In a 400 A switch, a stack of these parts draws in the arc between a moving blade and its contact, cuts it into short lengths and cools it.

- Each one slides into a pair of plastic grooves, 31.8 mm deep. From bottom to bottom they are 34.6 mm apart at the mouth and 34.05 mm at the far end. The grooves are 1.6 mm wide at the mouth and narrow to 1.05 mm at the far end, where they should hold it steady.
- The blade is 6 mm thick. It passes square through the stack, up to 22 mm in from the mouth, and may wander by 1 mm to each side.
- The arc must be pulled away from the blade, deeper into the stack.
- Edges must not shave the plastic on insertion.
- Indoor air, no maintenance.
- 480,000 a year, so every operation counts.

The arc is pulled in by magnetism, so the plate must be steel. At this quantity it is blanked from 1 mm DC01 in one stroke, then tumbled and zinc-plated. The 1 mm thickness enters the grooves freely and has only 0.05 mm of play at their far ends.

The outline is 34 x 31.5 mm. That leaves 0.3 mm at the groove's end and at each side of its mouth, and just fits between the grooves' far ends.

A slot 9 mm wide lets the 6 mm blade through with 1.5 mm on each side, more than its 1 mm of wander. The mouth widens to 16 mm. Beyond 22 mm, past the blade's reach, the slot narrows to 4.5 mm at a depth of 25 mm. The steel closes in there and draws the arc off the blade into the notch. A 6.5 mm web behind it joins the two legs.

The corners are rounded to 1 mm, so they slide along the plastic without cutting it.

The part in FreeCAD (millimetres):

```python
"""Splitter plate."""

import FreeCAD as App
import Part
from FreeCAD import Vector

BLADE_SLOT = 8
PLATE_W, PLATE_L, PLATE_T, PLATE_NOTCH, PLATE_SLOT, PLATE_MOUTH = 34, 31.5, 1, 25, BLADE_SLOT + 1, 16


def both_sides(points):
    return [*points, *[(-x, y) for x, y in reversed(points)]]


def plate_outline():
    return both_sides([(PLATE_SLOT / 4, PLATE_NOTCH), (PLATE_SLOT / 2, PLATE_NOTCH - 3), (PLATE_SLOT / 2, PLATE_NOTCH / 3),
                       (PLATE_MOUTH / 2, 0), (PLATE_W / 2, 0), (PLATE_W / 2, PLATE_L)])


points = [Vector(x, y, 0) for x, y in plate_outline()]
plate = Part.Face(Part.makePolygon(points + points[:1])).extrude(Vector(0, 0, PLATE_T))
corners = [e for e in plate.Edges if abs(e.CenterOfMass.z - PLATE_T / 2) < 1e-6]
plate = plate.makeFillet(PLATE_T, corners)

result = plate
Part.show(result)
```
